At the lower end of a telescopic drive shaft, a flat stainless collar has to be joined to a universal joint. The collar is 10 mm thick, with an 18 mm hole in its middle. The joint's hub has a 14 mm bore, 17 mm of it usable, and its end face lies against the collar. A 4 × 20 mm cross pin passes the hub 10 mm from that face and must come out for service. On the collar's far side a sliding rod comes within 2 mm. The drive turns with 5 Nm, 10 Nm at peak, through a like joint at the shaft's upper end, and the shaft leans by up to 40°. The connection works above food that is packed below, and is hosed daily. One per machine makes 40 a year.

One side has to stay together and the other has to come apart, so this is a stepped stub: the thick end is welded into the collar, the thin end is pinned in the hub. It is turned from stainless 304 in one piece, which keeps both diameters in line.

The head is 17.96 mm in diameter and 10 mm long, flush with the collar, so the rod keeps its 2 mm. The shank is 13.98 mm in diameter and 17 mm long, and slides into the bore by hand. A 0.5 mm chamfer leads it in.

The 4 mm cross hole lies 10 mm from the step and is reamed in a jig. In a shaft that leans by 40°, the drive's 10 Nm rise to 10 / cos 40° = 13.1 Nm twice a turn. The pin then presses on the hole's edge with 6 × 13,100 / (4 × 14²) = 100 MPa, which this steel bears.

The part in CadQuery (millimetres):

```python
"""Holder stub, head up. z = 0 is the middle of the universal joint; the step, level with the hub's end face, lies at z = 40."""

import cadquery as cq

SHAFT_D = 14
FORK_D = 40
FORK_L = 40
FORK_SLOT = 22
CROSS_PIN_AT = 30
CROSS_PIN_D = 4
HOLDER_T = 10
HOLDER_HOLE = 18


def turned(*points):
    """A round piece from its section (radius, z)."""
    return cq.Workplane("XZ").polyline(points).close().revolve(360, (0, 0, 0), (0, 1, 0))


def cross_hole(z, d=CROSS_PIN_D):
    """The hole for a fork's cross pin, along X."""
    return cq.Workplane("YZ", origin=(0, 0, z)).circle(d / 2).extrude(FORK_D, both=True)


def make_holder_stub_blank():
    shaft, head = SHAFT_D / 2 - 0.01, HOLDER_HOLE / 2 - 0.02
    return turned(
        (0, FORK_SLOT + 1),
        (shaft - 0.5, FORK_SLOT + 1),
        (shaft, FORK_SLOT + 1.5),
        (shaft, FORK_L),
        (head, FORK_L),
        (head, FORK_L + HOLDER_T),
        (0, FORK_L + HOLDER_T),
    )


result = make_holder_stub_blank().cut(cross_hole(CROSS_PIN_AT))
```
